The front end of a servo motor bolts to a machine and holds the shaft's front bearing and seal. Measured rearward from the mounting face, the machine takes a 60 j6 collar 2.5 mm high and four M5 screws at 45° on any circle from 75 to 82 mm, with heads 8.5 mm across behind the plate. The motor housing starts at 20 mm with a 63 mm bore and has M4 threads on a 69 mm circle at 56° and every 90° on, counted anticlockwise from the right-hand horizontal as seen from the rear. A 40 x 7 mm seal sits at 11 mm and a 40 x 12 mm bearing at 19.5 mm; the bearing brings 926 N radially and 146 N either way along the shaft. Behind 26 mm, stay within 54 mm across and end before 39 mm, where the winding begins. An M4 earth stud stands on top. Jets of water reach it. Yearly need: 4,000.

Slots, screw grooves and pockets all lie along the shaft, so a straight-pull die can form them in A380. Collar, spigot and bearing seat are then turned, because they must share one axis.

The plate is 8 mm thick. Its slots are 5.5 mm wide at the narrow end of their draft and span both screw circles; grooves 8.8 mm across clear the heads on the inner one. The M4 screws go in from the front, in 7.5 mm counterbores 4.3 mm deep, so their 4 mm heads stay below the mounting face.

A 1.5 mm lip parts seal and bearing and takes thrust one way. A circlip groove behind the bearing takes it the other way. The hub there is 46 mm outside and ends at 37.5 mm. The spigot carries an O-ring groove. Cored pockets keep the casting from being a solid block, and a 6 mm rib crosses them to back the earth stud's thread.

CAD program (FreeCAD, mm):

```python
"""Flange."""

import math
import FreeCAD as App
import Part
from FreeCAD import Vector

OUTSIDE_DRAFT = 1.5
CAST_R = 0.6
LEAD_IN = 0.5
CLEAR = {3: 3.4, 4: 4.5}  # clearance holes for M3 and M4
FLANGE = 70
FLANGE_T, FLANGE_CORNER, FLANGE_SET_BACK, BULGE_R = 8, 4, 1, 10
COLLAR_D, COLLAR_H = 60, 2.5
RECESS_D, RECESS_AT = 52, 0.5
SLOT_W, SLOT_INNER, SLOT_OUTER = 5.5, 75, 82
HEAD_ROOM = 8.8  # grooves in the neck take the heads of ISO 4762 M5 screws, which go in on the 82 and slide in to the 75
TIE_CIRCLE, TIE_ANGLE, TIE_BORE, TIE_SINK = 69, 56, 7.5, 4.3
NECK_AT = 20  # where the flange meets the housing
SPIGOT_AT, SPIGOT_PLAY = 26, 0.03
RING_SINK = 1.15
RING_GROOVE_W = 2.1
FLANGE_GROOVE_AT = 22
HUB_D, HUB_AT = 47, 37.5
CORE_D, CORE_AT, CORE_RIB, STUD_RIB, LOBE_CORE = 58, 4, 3, 6, 3.8  # pockets between hub and neck
LIP_D, LIP_T = 36, 1.5  # shoulder between seal and bearing
STUD_AT = 5.8
STUD_SPOT = 10
STUD_SPOT_DEPTH = 0.5
STUD_THREAD = 8
FLANK_ANGLE = 11
RELIEF, RELIEF_R, LOBE_R = 23.2, 4, 3
KEEL_HALF, CROWN_HALF, LOBE_TOP = 16, 18, 30.5
FLANK_TIP = FLANGE / 2 / math.cos(math.radians(FLANK_ANGLE))
WALL_X = FLANK_TIP - RELIEF * math.tan(math.radians(FLANK_ANGLE))
STATOR_D = 63
SEAL_AT = 11
SEAL_W = 7
FRONT_BEARING = (17, 40, 12)
FRONT_BEARING_AT = SEAL_AT + SEAL_W + LIP_T
BORE_CLIP_GROOVE = 42.5
BORE_CLIP_SLOT = 1.85
BORE_CLIP_AT = FRONT_BEARING_AT + FRONT_BEARING[2]


def polar(radius, angle):
    return radius * math.cos(math.radians(angle)), radius * math.sin(math.radians(angle))


TIES = [polar(TIE_CIRCLE / 2, TIE_ANGLE + 90 * k) for k in range(4)]


def line(a, b):
    return Part.LineSegment(a, b).toShape()


def arc(a, b, c):
    return Part.Arc(a, b, c).toShape()


def rounded(corners, grow=0.0):
    """A closed outline from (x, y, corner radius), listed anticlockwise, and grown all round by so much."""
    arcs = []
    for before, (x, y, radius), after in zip(corners[-1:] + corners, corners, corners[1:] + corners[:1]):
        a = Vector(y - before[1], before[0] - x, 0).normalize()
        b = Vector(after[1] - y, x - after[0], 0).normalize()
        reach = math.copysign(radius, a.cross(b).z)  # negative in a hollow corner
        centre = Vector(x, y, 0) - (a + b) * (reach / (1 + a.dot(b)))
        arcs.append([centre + d * (reach + grow) for d in (a, (a + b).normalize(), b)])
    edges = []
    for this, after in zip(arcs, arcs[1:] + arcs[:1]):
        edges += [arc(*this), line(this[2], after[0])]
    return Part.Wire(edges)


def symmetric(right):
    """All corners of an outline, from those of its right half, bottom to top."""
    return right + [(-x, y, radius) for x, y, radius in reversed(right)]


def drafted(corners, start, end, draft):
    """A wall from z = start to end that draws in by its draft."""
    shrink = abs(end - start) * math.tan(math.radians(draft))
    return Part.makeLoft([rounded(corners).translated(Vector(0, 0, start)),
                          rounded(corners, -shrink).translated(Vector(0, 0, end))], True, True)


def turned(points):
    """A round piece, from the (diameter, z) of its half section."""
    section = [Vector(d / 2, 0, z) for d, z in points]
    return Part.Face(Part.makePolygon(section + section[:1])).revolve(Vector(0, 0, 0), Vector(0, 0, 1), 360)


def slot(inner, outer, width, z):
    """The outline of a slot along x, between the centres of its ends."""
    r = width / 2
    a, b = Vector(outer, -r, z), Vector(outer, r, z)
    c, d = Vector(inner, r, z), Vector(inner, -r, z)
    return Part.Wire([arc(a, Vector(outer + r, 0, z), b), line(b, c), arc(c, Vector(inner - r, 0, z), d), line(d, a)])


def pockets(inner, outer, ribs, shrink=0.0, corner=2):
    """The outlines of a ring of cored pockets between ribs, given as (angle, width), and shrunk all round by so much."""
    outlines = []
    for first, second in zip(ribs, ribs[1:] + ribs[:1]):
        arcs = []
        for (angle, width), turn, side in ((first, 90, -1), (first, 90, 1), (second, -90, 1), (second, -90, -1)):
            radius = inner / 2 + corner if side < 0 else outer / 2 - corner
            off = width / 2 + corner
            normal = Vector(*polar(1, angle + turn))
            centre = Vector(*polar(math.sqrt(radius ** 2 - off ** 2), angle)) + normal * off
            a, b = centre * (side / radius), normal * -1  # towards the round wall and towards the rib
            if turn * side > 0:
                a, b = b, a
            arcs.append([centre + d * (corner - shrink) for d in (a, (a + b).normalize(), b)])
        edges = []
        for k, this in enumerate(arcs):
            start, end = this[2], arcs[(k + 1) % 4][0]
            edges.append(arc(*this))
            if k % 2 == 0:
                edges.append(line(start, end))
            else:
                edges.append(arc(start, (start + end).normalize() * start.Length, end))
        outlines.append(Part.Wire(edges))
    return outlines


BELLY = [(KEEL_HALF, -FLANGE / 2, LOBE_R), (RELIEF, -LOBE_TOP, LOBE_R), (RELIEF, -RELIEF, RELIEF_R), (WALL_X, -RELIEF, LOBE_R), (FLANK_TIP, 0, FLANGE / 2)]
NECK = symmetric(BELLY + [(WALL_X, RELIEF, LOBE_R / 2), (RELIEF, RELIEF, RELIEF_R), (RELIEF, LOBE_TOP + 1, LOBE_R), (CROWN_HALF, FLANGE / 2, LOBE_R)])
PLATE_X = FLANGE / 2 - FLANGE_SET_BACK
BULGE = (FLANK_TIP - PLATE_X) / math.tan(math.radians(FLANK_ANGLE))  # the round body runs through the plate's sides
PLATE = symmetric([(PLATE_X, -FLANGE / 2, FLANGE_CORNER), (PLATE_X, -BULGE, BULGE_R), (FLANK_TIP, 0, FLANGE / 2), (PLATE_X, BULGE, BULGE_R), (PLATE_X, FLANGE / 2, FLANGE_CORNER)])


def flange_blank():
    """Plate and neck as the die forms them, 1 over length; the die parts at the back of the plate."""
    blank = drafted(PLATE, FLANGE_T, -1, OUTSIDE_DRAFT).fuse(drafted(NECK, FLANGE_T, NECK_AT + 1, 1)).removeSplitter()
    width = SLOT_W + 0.5
    shrink = (FLANGE_T + 1) * math.tan(math.radians(OUTSIDE_DRAFT))
    slot_core = Part.makeLoft([slot(SLOT_INNER / 2, SLOT_OUTER / 2, width, -1),
                               slot(SLOT_INNER / 2, SLOT_OUTER / 2, width - 2 * shrink, FLANGE_T)], True, True)
    height = NECK_AT + 1 - FLANGE_T
    for k in range(4):
        angle = 45 + 90 * k
        blank = blank.cut(slot_core.rotated(Vector(0, 0, 0), Vector(0, 0, 1), angle))
        x, y = polar(SLOT_INNER / 2, angle)
        blank = blank.cut(Part.makeCone(HEAD_ROOM / 2, HEAD_ROOM / 2 + height * math.tan(math.radians(1)), height, Vector(x, y, FLANGE_T)))
    return blank


def flange_cores():
    ribs = [(0, CORE_RIB), (90, STUD_RIB), (180, CORE_RIB), (270, CORE_RIB)]
    top = SPIGOT_AT + 1
    shrink = (top - CORE_AT) * math.tan(math.radians(2))
    ring = Part.makeCompound([
        Part.makeLoft([upper.translated(Vector(0, 0, top)), lower.translated(Vector(0, 0, CORE_AT))], True, True)
        for upper, lower in zip(pockets(HUB_D, CORE_D, ribs), pockets(HUB_D, CORE_D, ribs, shrink))])
    ring = ring.makeFillet(CAST_R, [e for e in ring.Edges if abs(e.CenterOfMass.z - CORE_AT) < 0.01])
    lobes = [Part.makeCone(LOBE_CORE / 2 - 0.4, LOBE_CORE / 2, NECK_AT + 1 - CORE_AT, Vector(-x, y, CORE_AT))
             for x, y in TIES]  # the lobes that have no screw
    return ring.Solids + lobes


seat, spigot, groove = FRONT_BEARING[1], STATOR_D - SPIGOT_PLAY, STATOR_D - 2 * RING_SINK
flange = flange_blank().common(Part.makeBox(2 * FLANGE, 2 * FLANGE, NECK_AT, Vector(-FLANGE, -FLANGE, 0)))
flange = flange.fuse(turned([
    (0, -COLLAR_H), (COLLAR_D - 2 * LEAD_IN, -COLLAR_H), (COLLAR_D, LEAD_IN - COLLAR_H), (COLLAR_D, NECK_AT), (spigot, NECK_AT),
    (spigot, FLANGE_GROOVE_AT), (groove, FLANGE_GROOVE_AT), (groove, FLANGE_GROOVE_AT + RING_GROOVE_W), (spigot, FLANGE_GROOVE_AT + RING_GROOVE_W),
    (spigot, SPIGOT_AT - LEAD_IN), (spigot - 2 * LEAD_IN, SPIGOT_AT), (HUB_D - 1, SPIGOT_AT), (HUB_D - 1, HUB_AT), (0, HUB_AT)])).removeSplitter()
for core in flange_cores():
    flange = flange.cut(core)
flange = flange.cut(turned([
    (0, -COLLAR_H), (RECESS_D, -COLLAR_H), (RECESS_D, RECESS_AT), (seat + 2 * LEAD_IN, RECESS_AT), (seat, RECESS_AT + LEAD_IN),
    (seat, FRONT_BEARING_AT - LIP_T), (LIP_D, FRONT_BEARING_AT - LIP_T), (LIP_D, FRONT_BEARING_AT), (seat, FRONT_BEARING_AT),
    (seat, BORE_CLIP_AT), (BORE_CLIP_GROOVE, BORE_CLIP_AT), (BORE_CLIP_GROOVE, BORE_CLIP_AT + BORE_CLIP_SLOT), (seat, BORE_CLIP_AT + BORE_CLIP_SLOT),
    (seat, HUB_AT - LEAD_IN), (seat + 2 * LEAD_IN, HUB_AT), (0, HUB_AT)]))
for x, y in TIES:
    flange = flange.cut(Part.makeCylinder(TIE_BORE / 2, TIE_SINK, Vector(x, y, 0)))
    flange = flange.cut(Part.makeCylinder(CLEAR[4] / 2, NECK_AT, Vector(x, y, 0)))
stud = Vector(0, FLANGE / 2 - STUD_SPOT_DEPTH, STUD_AT)  # bare seat and thread of the earth stud
flange = flange.cut(Part.makeCylinder(STUD_SPOT / 2, 1, stud, Vector(0, 1, 0)))
flange = flange.cut(Part.makeCylinder(2, STUD_THREAD, stud, Vector(0, -1, 0)))

result = flange.removeSplitter()
Part.show(result)
```
